A hand-pushed drawer carries work under a marking head. This part ends its inward travel and holds it shut.

Datum: table top on the column's middle line, y rearward, z up. The fixed plate below is 12 thick and has its top at z 37, its rear edge at y 90, and two M5 threads right through it at x ±20, y 81. The shut drawer's rear face must stop at y 75; it spans z 49 to 67. Flush in that face are two steel screw heads at x ±8, z 58. Two disc magnets, 10 × 4 mm, are to act on them, about 30 N in all.

The marking head comes down to z 84 above this spot, so stay under z 80. The drawer may be pushed home with 100 N. Dry workshop, metal dust. We build 20 a year.

The stop face has to stand at y 75 and cover the drawer's height, so I use a block 60 wide, 12 deep and 30 high, from z 37 to 67. It is milled from aluminium plate and anodised; being non-magnetic, it does not short the magnets' field.

Two Ø10.1 pockets, 4.2 deep, bring the glued magnets flush, right against the screw heads. Pockets only 4 deep would leave no room for the glue: a magnet 0.1 mm over size on a film of 0.05 mm would stand 0.15 mm proud, and being brittle it might crack, for it would take the drawer's blow alone. While the glue sets, the bar lies with its stop face on a flat steel plate, plastic film between, so that the magnets draw themselves flush and the glue fills the room behind them. Drawer and bar then meet over the drawer's full height, so the magnets do not take the blow alone.

A push of 100 N at the top edge gives 100 × 30 = 3 N m. The bar would tip about its rear edge, 6 mm behind the screws: 500 N, or 250 N on each M5, which is little.

The screws go in from above. Counterbores 10 deep leave 20 mm under the heads, so a 30 mm screw reaches 10 mm into the plate. Between counterbore and magnet pocket 2.4 mm of metal remains.

The part in FreeCAD (millimetres):

```python
"""Rear bar."""

import FreeCAD as App
import Part
from FreeCAD import Vector

UP = Vector(0, 0, 1)
FRONT = Vector(0, -1, 0)
CLEAR = {3: 3.4, 4: 4.5, 5: 5.5, 6: 6.6, 8: 9.0, 10: 11.0}
COUNTERBORE = {3: 6.2, 4: 8.0, 5: 9.5, 6: 11.0, 8: 15.0}
BASE_T = 25
RAILS = {"Z": dict(w=15, h=15, waist=11, pitch=60, screw=4, hole=4.5, head=7.5, sink=5.3, top=28, gap=4.3, wide=34, long=61.4, steel=39.4, bx=26, by=26, deep=5),
         "X": dict(w=15, h=10, waist=12.6, pitch=40, screw=3, hole=3.5, head=6, sink=4.5, top=16, gap=4, wide=32, long=58.8, steel=43.4, bx=25, by=25, deep=4),
         "Y": dict(w=12, h=8, waist=10, pitch=25, screw=3, hole=3.5, head=6, sink=4.5, top=13, gap=3, wide=27, long=45.4, steel=32.4, bx=20, by=20, deep=3.5),
         "drawer": dict(w=12, h=8, waist=10, pitch=25, screw=3, hole=3.5, head=6, sink=4.5, top=13, gap=3, wide=27, long=34.7, steel=21.7, bx=15, by=20, deep=3.5)}
GROOVE = {"X": 3, "Y": 1, "drawer": 1}
SUB_T = 12
SUB_TOP = BASE_T + SUB_T
BAR_T = 12
REAR_BAR = (60, 30)
REAR_BAR_SCREW_X = 20
DRAWER_T = 18
DRAWER_Y = (-100, 75)
DRAWER_RAIL_Z = SUB_TOP - GROOVE["drawer"]
DRAWER_Z = DRAWER_RAIL_Z + RAILS["drawer"]["top"]
MAGNET = (10, 4)
CATCH_X = 8


def drilled(point, way, d, depth):
    """A hole that goes down from point, in a face that looks along way."""
    return Part.makeCylinder(d / 2, depth, point, way * -1)


def counterbored(point, way, size, through, sink):
    return drilled(point, way, CLEAR[size], through).fuse(drilled(point, way, COUNTERBORE[size], sink))


REAR_BAR_SCREWS = [(x, DRAWER_Y[1] + BAR_T / 2) for x in (-REAR_BAR_SCREW_X, REAR_BAR_SCREW_X)]
DRAWER_MID = DRAWER_Z + DRAWER_T / 2
CATCHES = [Vector(x, DRAWER_Y[1], DRAWER_MID) for x in (-CATCH_X, CATCH_X)]

bar = Part.makeBox(REAR_BAR[0], BAR_T, REAR_BAR[1], Vector(-REAR_BAR[0] / 2, DRAWER_Y[1], SUB_TOP))
bar = bar.makeFillet(2, [e for e in bar.Edges if abs(e.BoundBox.YLength - BAR_T) < 0.01])
for x, y in REAR_BAR_SCREWS:
    bar = bar.cut(counterbored(Vector(x, y, SUB_TOP + REAR_BAR[1]), UP, 5, REAR_BAR[1], REAR_BAR[1] - 20))
for point in CATCHES:
    bar = bar.cut(drilled(point, FRONT, MAGNET[0] + 0.1, MAGNET[1] + 0.2))  # room for glue behind the magnets, which are set flush

result = bar.removeSplitter()
Part.show(result)
```
